- Needed: 1,800 a year, six on each drone.
- The part holds and shields three motor leads where they run along the top of an arm, in the propeller's wash.
- Leads: 3.4 mm thick, side by side at 3.5 mm pitch. They already carry a plug 20 mm wide when the part goes on.
- Arm: flat on top, with 1 mm chamfers. It tapers from 26 mm wide at 163 mm from the drone's centre to 20 mm at 324 mm.
- Free length: from 151 mm (edge of the centre plates) to 331 mm (motor).
- Propeller blades pass more than 30 mm above the arm.
- No load but wind and handling; dry outdoor use.

Three leads side by side take 10.4 mm, so a closed channel with 11.5 x 5.5 mm inside holds them with a little play. With 1 mm walls it is 13.5 x 7.5 mm outside, well within the arm's flat top even at its narrow end.

The plug is wider than the channel, so the cover can't be threaded on. A 4 mm slit along the floor lets the 3.4 mm leads in one at a time, with 0.6 mm to spare, so the cover needn't flex. PVC extrudes well, and it insulates. The floor left on each side of the slit takes adhesive tape, so the arm needs no holes.

The section is the same all along, which suits extrusion: the cover is a plain 110 mm length, sawn off. Corners of 1.5 mm radius keep the outside smooth.

The model, in OpenSCAD:

```openscad
// Wire cover. x runs outward along the arm, from the cover's inner end, 167 mm from the drone's centre; z = 0 is half the cover's height above the arm.

$fn = 96;

COVER_L = 110;
COVER_W = 13.5;
COVER_H = 7.5;
COVER_WALL = 1;
COVER_R = 1.5;
COVER_SLIT = 4;  // in its floor

eps = 0.01;

module rounded_rectangle(w, h, r) {
    offset(r = r)
        square([w - 2 * r, h - 2 * r], center = true);
}

// Slit below, so that it goes over leads that already have their plug.
module cover_section() {
    difference() {
        rounded_rectangle(COVER_W, COVER_H, COVER_R);
        rounded_rectangle(COVER_W - 2 * COVER_WALL, COVER_H - 2 * COVER_WALL, COVER_R - COVER_WALL);
        translate([-COVER_SLIT / 2, -COVER_H / 2 - eps])
            square([COVER_SLIT, COVER_H / 2 + eps]);
    }
}

module cover() {
    rotate([90, 0, 90])
        linear_extrude(height = COVER_L)
            cover_section();
}

cover();
```
